Side boxes of an air shower are lifted by two eye bolts during transport. The box's top is only 1 mm sheet, so each eye bolt needs a reinforcement under it.

- The top sheet has a rim folded down all round, 215.8 mm apart inside across the box.
- The eye bolt's axis is midway across the box and 20 mm from the inner face of the end rim.
- An M10 weld nut sits under the reinforcement: 17 mm across flats, 8 mm high, with a 12.4 mm spigot that points up.
- A box with its blower weighs up to 70 kg. One eye bolt must be able to take all of it, straight up.
- After installation the part stays in the box, dry and indoors.
- Four per cabin, 1600 a year.

If one sling goes slack, the other eye bolt lifts 70 × 9.81 = 690 N. I spread that across the box with a channel 213.8 mm long, which leaves 1 mm at each end for the bends of the top's rims.

Taken as a beam over its length, it sees 690 × 0.214/4 = 37 N m. The channel is 40 mm wide with 20 mm legs, folded from 3 mm DC01. At the nut's hole, its weakest section, I is about 6600 mm⁴ and the stress 37 000 × 12.5/6600 = 70 MPa. A flat strip of the same width and thickness has a section modulus there of 27.5 × 3²/6 = 41 mm³ and would see 900 MPa, so the legs are what makes it work.

The width follows from the bolt's place: 20 mm to each side brings one leg up against the end rim. The 12.5 mm hole centres the nut's spigot for welding, with 34 mm between the legs for the nut.

It is laser cut, bent twice, welded in and powder coated with the box.

The model, in CadQuery:

```python
"""Lifting channel, drawn upside down: in the box its back lies against the top sheet and its legs point down."""

import cadquery as cq

WIDTH = 1240
ROOM_W = 790
T_FRAME = 1.2
T_SKIN = 1
T_WALL = 0.8
X_ROOM = ROOM_W / 2
WELD_NUT_HOLE = 12.5
HEM = 4
X_LEDGE = X_ROOM + HEM
X_BAY, X_WALL = X_LEDGE + T_FRAME, WIDTH / 2 - T_FRAME - T_WALL  # the room inside the box
DECK_W = X_WALL - X_BAY
BRACKET_T, BRACKET_LEG = 3, 20  # sheet thickness and height of the legs
LIFT_W, LIFT_L = 40, DECK_W - 4 * T_SKIN


def channel(width, leg, length, t, r):
    """Square to the XZ plane, its back on z = 0."""
    outside = (
        cq.Workplane("XY")
        .box(width, length, leg, centered=(True, True, False))
        .edges("|Y and <Z")
        .fillet(r + t)
    )
    inside = (
        cq.Workplane("XY", origin=(0, 0, t))
        .box(width - 2 * t, length, leg - t, centered=(True, True, False))
        .edges("|Y and <Z")
        .fillet(r)
    )
    return outside.cut(inside)


def bracket(width, length, hole):
    return (
        channel(width, BRACKET_LEG, length, BRACKET_T, BRACKET_T)
        .faces("<Z")
        .workplane(origin=(0, 0, 0))
        .hole(hole)
    )


result = bracket(LIFT_W, LIFT_L, WELD_NUT_HOLE)
```
